The installer takes this half off a thermostat box to wire it. The other half stays on the heater. x runs from the heater's shoulder, y across, z out from the seam.

- Four 4.2 mm screws go through it into 14 mm deep pilot holes at x 25.5 and 116.5, y ±40.5.
- The two at x 25.5 must also clamp the box on a 52 mm round neck, x 14.7–30.2, against 9 Nm. A 58 mm ridge at 17.5–19.5, with a lug to radius 32.5, turns freely inside. A ring at 20.2–22.8 seals the neck.
- The front plate's flange, 80.4 × 66.4, sits at x 114.5–119. A 2 mm ring round it seals against both halves.
- The other half's lip overlaps by 5.5 mm, round a 102 × 90 outline from x 20.
- A 2 mm seam gasket is squeezed 20%; the other half's seat is 0.8 deep.
- The control reaches z 29.
- Some sites need a second M20 cable entry at x 48, z 21, on the +y side.
- A rating label, 58 × 40.
- IP54, mains inside, 10,000 a year.

Clamping comes first. If both halves met along the whole seam, the screws would press plastic on plastic and leave the neck loose. So I cut this half's parting face back by 0.4 mm from the plug end to x 71. The screws at x 25.5 then pull its 52 mm webs onto the neck. At 1 kN and a friction of 0.3 that gives 15.6 Nm, still to be tested once the plastic has settled.

It is moulded in flame-retardant PA6-GF30, with 2.5 mm walls and draft. Screw heads sit in corner notches, on seats at z 22 and 37, so 35 and 50 mm screws both enter the pilots by 13 mm. The gasket's seat is 0.8 mm deep, measured from the uncut face, which leaves the gasket 1.6 mm of room.

The second entry is a knock-out: a V groove, made by a slide, leaves a web of 0.4 mm that breaks to a hole of 20.2 to 20.8 mm. The label lies in a 60 × 42 recess, 0.4 mm deep.

CAD program (CadQuery, mm):

```python
"""Cover half."""

from math import acos, cos, degrees, radians, sin, tan
import cadquery as cq

NECK_D = 52
BOX_FROM, BOX_L, BOX_H, HALF_W, EDGE_R = 20, 102, 90, 43, 3
BOX_END, BOX_MID = BOX_FROM + BOX_L, BOX_FROM + BOX_L / 2
WALL, END_WALL, DRAFT, RIB_DRAFT, PLAY = 2.5, 10, 1, 0.6, 0.2
LEAD_IN = 0.7
LEAD_IN_L = 2.5
COLLAR_WEB, SADDLE, SLIT = 2, (27, 29.4), 0.4  # two webs grip the neck; the slit leaves the short screws room to draw them tight
NOTCH_L, NOTCH_H, NOTCH_R = 10, 9, 4.5
SCREW_X = (BOX_FROM + NOTCH_L - NOTCH_R, BOX_END - NOTCH_L + NOTCH_R)
SCREW_Y = BOX_H / 2 - NOTCH_H + NOTCH_R
COVER_SEATS = (22, 37)
SCREW_HOLE = 4.6
COLLAR_D, COLLAR_L, COLLAR_R = 83, 5, 1.5
PORT_X, PORT_Z, GLAND_HOLE, KNOCKOUT_D, KNOCKOUT_W = 48, 21, 20.4, 21, 2  # both for M20 glands
KNOCKOUT_WEB = 0.4  # under a V groove that breaks at the gland's size
PORT_Y = BOX_H / 2 - PORT_Z * tan(radians(DRAFT))
LABEL_L, LABEL_H, LABEL_DEPTH = 60, 42, 0.4
WINDOW = (38, 31, 2.5)  # half width, half height and corner radius round the front plate; kept clear of the screw posts
GROOVE, GROOVE_W = (40.5, 33.5, 5), 5.7  # takes the plate's flange
PLATE_Z = 114.5
FLANGE_L = 4.5
SEAM_W = 3
SEAM_DEPTH = 0.8
ROOM_R = 2  # rounds the room's corners


def at(centre, radius, angle):
    """The point on a circle at an angle in degrees."""
    return (centre[0] + radius * cos(radians(angle)), centre[1] + radius * sin(radians(angle)))


def slab(x0, x1, half_width, half_height, radius=0, disc=0):
    """A drafted slab across the heater, from x0 to x1, with round corners or trimmed to a disc."""
    piece = (
        cq.Workplane("XY")
        .center((x0 + x1) / 2, 0)
        .rect(x1 - x0, 2 * half_height)
        .extrude(half_width, taper=RIB_DRAFT)
    )
    if radius:
        piece = piece.faces(">Z").edges("|X").fillet(radius)
    if disc:
        piece = piece.intersect(cq.Workplane("YZ").circle(disc / 2).extrude(2 * BOX_L, both=True))
    return piece


def room_outline(z):
    """The room's outline at height z, on one side of the middle: inside the walls and round the screw posts."""
    inset = z * tan(radians(DRAFT))
    r, notch_r = ROOM_R - inset, NOTCH_R + WALL + inset
    reach = NOTCH_R + WALL + ROOM_R  # from a screw to the centre of the next corner
    screws = [(x, SCREW_Y) for x in SCREW_X]
    turn = degrees(acos((SCREW_X[1] - (BOX_END - END_WALL - ROOM_R)) / reach))
    rear = (BOX_FROM + SEAM_W + ROOM_R, SCREW_Y - reach)
    rear_top = (SCREW_X[0] + reach, SCREW_Y)
    front_top = (SCREW_X[1] - reach, SCREW_Y)
    front = at(screws[1], reach, 180 + turn)
    return (
        cq.Workplane("XY", origin=(0, 0, z))
        .moveTo(rear[0] - r, 0)
        .lineTo(rear[0] - r, rear[1])
        .threePointArc(at(rear, r, 135), at(rear, r, 90))
        .lineTo(SCREW_X[0], SCREW_Y - notch_r)
        .threePointArc(at(screws[0], notch_r, -45), at(screws[0], notch_r, 0))
        .threePointArc(at(rear_top, r, 135), at(rear_top, r, 90))
        .lineTo(front_top[0], front_top[1] + r)
        .threePointArc(at(front_top, r, 45), at(front_top, r, 0))
        .threePointArc(at(screws[1], notch_r, 180 + turn / 2), at(screws[1], notch_r, 180 + turn))
        .threePointArc(at(front, r, turn / 2), at(front, r, 0))
        .lineTo(front[0] + r, 0)
        .close()
        .val()
    )


def hollow():
    """The room inside one half, with its openings at both ends."""
    front, groove = BOX_FROM - COLLAR_L, PLATE_Z + FLANGE_L / 2
    side = cq.Solid.makeLoft([room_outline(0), room_outline(HALF_W - WALL)], True)
    room = cq.Workplane(obj=side).mirror("XZ", union=True)
    room = room.faces(">Z").edges().fillet(1)
    room = room.union(slab(BOX_END - 2 * END_WALL, BOX_END + END_WALL, *WINDOW))
    room = room.union(slab(groove - GROOVE_W / 2, groove + GROOVE_W / 2, *GROOVE))

    # the groove's flared mouth
    mouth, throat = GROOVE_W / 2 + LEAD_IN, GROOVE_W / 2 - PLAY / 2
    flare = (
        cq.Workplane("XZ", origin=(groove, 0, 0))
        .polyline([(-mouth, 0), (mouth, 0), (throat, LEAD_IN_L), (-throat, LEAD_IN_L)])
        .close()
        .extrude(BOX_H, both=True)
        .intersect(slab(groove - GROOVE_W, groove + GROOVE_W, *GROOVE))
    )
    room = room.union(flare)

    # the saddle's web thickens away from the seam
    spread = HALF_W * tan(radians(RIB_DRAFT))
    saddle = (
        cq.Workplane("XZ")
        .polyline([(SADDLE[0], 0), (SADDLE[1], 0), (SADDLE[1] + spread, HALF_W), (SADDLE[0] - spread, HALF_W)])
        .close()
        .extrude(BOX_H / 2, both=True)
    )
    room = room.cut(saddle)
    room = room.union(slab(front + COLLAR_WEB, BOX_FROM, HALF_W, BOX_H / 2, disc=COLLAR_D - 2 * WALL))
    return room.union(slab(front - COLLAR_L, BOX_MID, HALF_W, BOX_H / 2, disc=NECK_D))


def shell(seats):
    """What both halves have: notched corners, screw posts up to the seats, half the collar, and the gaskets' seats."""
    plan = cq.Sketch().rect(BOX_L, BOX_H).vertices().fillet(EDGE_R)
    half = cq.Workplane("XY", origin=(BOX_MID, 0, 0)).placeSketch(plan).extrude(HALF_W, taper=DRAFT)

    # the notches narrow from the top down to the seats
    grow = HALF_W * tan(radians(DRAFT))
    notch = (
        cq.Sketch()
        .rect(2 * (NOTCH_L + grow), 2 * (NOTCH_H + grow))
        .vertices()
        .fillet(NOTCH_R + grow)
    )
    for x, seat in zip((BOX_FROM, BOX_END), seats):
        for y in (BOX_H / 2, -BOX_H / 2):
            top = cq.Plane(origin=(x, y, HALF_W), xDir=(1, 0, 0), normal=(0, 0, -1))
            half = half.cut(cq.Workplane(top).placeSketch(notch).extrude(HALF_W - seat, taper=DRAFT))
    half = half.faces(">Z").edges().fillet(EDGE_R)

    collar = slab(BOX_FROM - COLLAR_L, BOX_FROM + WALL, HALF_W, BOX_H / 2, disc=COLLAR_D)
    collar = collar.faces("<X").edges("not |Y").fillet(COLLAR_R)
    return half.union(collar).cut(hollow()).cut(seam_seats())


def seam_outline():
    """The gasket runs from the neck ring, inside both screws, to the plate's ring."""
    top, floor, w = BOX_H / 2, BOX_H / 2 - NOTCH_H, SEAM_W
    left, right, foot = BOX_FROM + NOTCH_L, BOX_END - NOTCH_L, NECK_D / 2
    return [(BOX_FROM, foot, 0.5), (BOX_FROM + w, foot, 0.5), (BOX_FROM + w, floor - w, 0.5), (left + w, floor - w, NOTCH_R + w), (left + w, top - w, 0.5),
            (right - w, top - w, 0.5), (right - w, floor - w, NOTCH_R + w), (BOX_END, floor - w, 0.5), (BOX_END, floor, 0.5), (right, floor, NOTCH_R),
            (right, top, 0.5), (left, top, 0.5), (left, floor, NOTCH_R), (BOX_FROM, floor, 0.5)]


def seam_seats():
    corners = seam_outline()
    seat = cq.Workplane("XY").polyline([corner[:2] for corner in corners]).close().extrude(SEAM_DEPTH)
    for x, y, radius in corners:
        seat = seat.edges(cq.selectors.NearestToPointSelector((x, y, SEAM_DEPTH / 2))).fillet(radius)
    return seat.mirror("XZ", union=True)


def slit():
    return slab(BOX_FROM - 2 * COLLAR_L, BOX_MID, SLIT, BOX_H / 2 + WALL)


half = shell(COVER_SEATS)

# screw holes
for x, seat in zip(SCREW_X, COVER_SEATS):
    for y in (SCREW_Y, -SCREW_Y):
        half = half.cut(
            cq.Workplane(
                obj=cq.Solid.makeCone(
                    SCREW_HOLE / 2 + seat * tan(radians(RIB_DRAFT)), SCREW_HOLE / 2, seat, pnt=cq.Vector(x, y, 0)
                )
            )
        )
half = half.cut(slit())

label = (
    cq.Workplane("XY", origin=(BOX_MID, 0, HALF_W - LABEL_DEPTH))
    .rect(LABEL_L, LABEL_H)
    .extrude(LABEL_DEPTH)
    .edges("|Z")
    .fillet(1)
)
half = half.cut(label)

port = cq.Location((PORT_X, PORT_Y, PORT_Z), (90 + DRAFT, 0, 0))
groove = cq.Solid.makeCone(KNOCKOUT_D / 2, (GLAND_HOLE + 2 * PLAY) / 2, WALL - KNOCKOUT_WEB)
knockout = cq.Solid.makeCone(KNOCKOUT_D / 2 - KNOCKOUT_W, (GLAND_HOLE - PLAY) / 2, WALL - KNOCKOUT_WEB)
half = half.cut(cq.Workplane(obj=groove.moved(port))).union(cq.Workplane(obj=knockout.moved(port)))

result = half
```
